This sheet closes the top of a foamed refrigerator cabinet, and its front edge continues the flush, 30 mm wide face that the door's magnetic gasket grips, between side flanges that begin 270 mm from the centreline. In millimetres from the centreline and the cabinet's front, the side sheets' inner faces are at ±299.4 and the back sheet's at 526.4; M5 hinge screws enter at (±200, 25) and (±280, 25), M4 cover standoffs stand at (±250, 70) and (±250, 480), and 15.9 cable sleeves pass at (190, 455) and (195, 62). It also carries a circuit board on 82 x 52 centres about (-20, 330), an M4 earth stud at (200, 250), and three electrical units by 3.5 tapping screws at (-66, 200), (26, 200), (89, 200), (171, 200), (-224, 330) and (-156, 330); the hinge pulls sideways with up to 40 N, foam rises from below, and we build 1,000 a year.

Foam buries the underside, so nobody can hold a nut there later. The hinge threads are therefore self-clinching nuts in 6.4 mm holes, and the standoffs and earth stud clinch in too. The sheet is 1.0 mm DC01 because the nuts' shanks are 0.9 mm long and would stand through a 0.6 mm sheet.

It is laser-cut, which suits 24 holes in seven diameters at 1,000 a year, then folded, welded to its neighbours and powder-coated. The front flange is 30 mm deep and stops at ±270 mm, where it butts against the side flanges. A lap there would put a step under the gasket. The side flanges, 20 mm deep, lie inside the side sheets for spot welding, and the rear flange does the same for the back.

Three 3 mm holes, 110 mm behind the front, let out the air that the rising foam drives ahead of it. Foam would get out too: beyond ±270 mm the sheet stops 3 mm short at front and back, which leaves a slot up to 3 mm wide and 29 mm long at each corner, and the threads of the nuts and standoffs are open below. So before foaming we tape the four slots shut from above, with the tape lapped over the edges of the side and back sheets, and put the hinge, cover and board screws, greased, into their twelve threads. With nothing yet clamped under their heads, the screws reach deeper than they will later, so all the thread that they need stays clean. Once the foam has set, the screws come out and the tape is peeled off, because the hinge bears on the front corners.

The model, in build123d:

```python
"""Roof."""

from itertools import pairwise
from build123d import *

THIN = 0.6
STIFF = 1.0
WIDTH = 600
DEPTH = 527
FACE = 30
LAP = 20
CORNER_R = 2  # inside the side sheets' upright bends, which the side flanges here stop short of
Z_BASE = 92
Z_TOP = 1789
X_OUT = WIDTH / 2
RAIL_H = 40
BREATHER_D = 3
ROOF_BREATHERS = [(x, 110, Z_TOP) for x in (-275, 0, 275)]
SLEEVE_D = 15.9
LAMP_X, LAMP_Y = (-232, 195), 62
Z_BAY = Z_BASE - RAIL_H
UNITS = {"Power supply": ((-20, 200, Z_TOP), (80, 52, 28)), "Terminal block": ((130, 200, Z_TOP), (70, 24, 18)),
         "Battery": ((-190, 330, Z_TOP), (56, 30, 20)), "Junction box": ((215, 420, Z_BAY), (64, 90, 45))}
BOARD = Vector(-20, 330, Z_TOP + 7)
BOARD_PITCH = (82, 52)
EARTH, CONDUITS = Vector(200, 250, Z_TOP), [Vector(190, 455, Z_TOP), Vector(LAMP_X[1], LAMP_Y, Z_TOP)]
PILOT = 2.8
SIDES = (-1, 1)
HINGE_SCREWS = [(x, 25, Z_TOP) for x in (-280, -200, 200, 280)]
COVER_SCREWS = [(s * 250, y, Z_TOP) for s in SIDES for y in (70, 480)]
BOARD_SCREWS = [(BOARD.X + s * BOARD_PITCH[0] / 2, BOARD.Y + t * BOARD_PITCH[1] / 2, Z_TOP) for s in SIDES for t in SIDES]
UNIT_SCREWS = [(x + s * (size[0] / 2 + 6), y, z) for (x, y, z), size in UNITS.values() for s in SIDES]
Z = Vector(0, 0, 1)
CUT = Mode.SUBTRACT


def at(point, way, back=0):
    """A place whose z points along way, so far forward along it from the point, or back if negative."""
    return Plane(Vector(point) + way * back, z_dir=way).location


def holes(points, way, d, reach=5):
    """Round holes that reach so far to both sides of each point."""
    with Locations(*[at(p, way) for p in points]):
        Cylinder(d / 2, 2 * reach, mode=CUT)


def bent(plane, points, t, span, r=None):
    """A bent strip of sheet: the points follow one face, and the metal lies to their left."""
    face = [Vector(p) for p in points]
    left = [(b - a).normalized().rotate(Axis.Z, 90) for a, b in pairwise(face)]
    back = [p + (a + b) * t / (1 + a.dot(b)) for p, a, b in zip(face, left[:1] + left, left + left[-1:])]
    way = Vector(*map(abs, plane.z_dir))
    with BuildPart() as strip:
        with BuildSketch(Plane(way * min(span), plane.x_dir, plane.z_dir)) as section:
            Polygon(*face, *back[::-1], align=None)
            for p, q, (a, b) in zip(face[1:], back[1:], pairwise(left)):
                inner, outer = (q, p) if a.cross(b).Z > 0 else (p, q)
                fillet(section.vertices().sort_by_distance(inner)[0], r or t)
                fillet(section.vertices().sort_by_distance(outer)[0], (r or t) + t)
        extrude(amount=abs(span[1] - span[0]), dir=way)
    return strip.part


def vee(a, b, base, tip):
    """The outer face of a U from a to b, with the metal inside."""
    points = [(a, tip), (a, base), (b, base), (b, tip)]
    return points if tip > base else points[::-1]


x, y = X_OUT - THIN, DEPTH - THIN
with BuildPart() as p:
    add(bent(Plane.XZ, vee(-x, x, Z_TOP, Z_TOP - LAP), STIFF, (CORNER_R + STIFF, y - CORNER_R - STIFF)))  # the slots left at the corners are taped for foaming
    add(bent(Plane.YZ, vee(0, y, Z_TOP, Z_TOP - FACE), STIFF, (FACE - X_OUT, X_OUT - FACE)))
    for points, d in ((HINGE_SCREWS, 6.4), (COVER_SCREWS, 7.1), (BOARD_SCREWS, 4.2), (UNIT_SCREWS[:6], PILOT), ([EARTH], 4), (CONDUITS, SLEEVE_D + 0.2),
                      (ROOF_BREATHERS, BREATHER_D)):
        holes(points, Z, d)

result = p.part
```
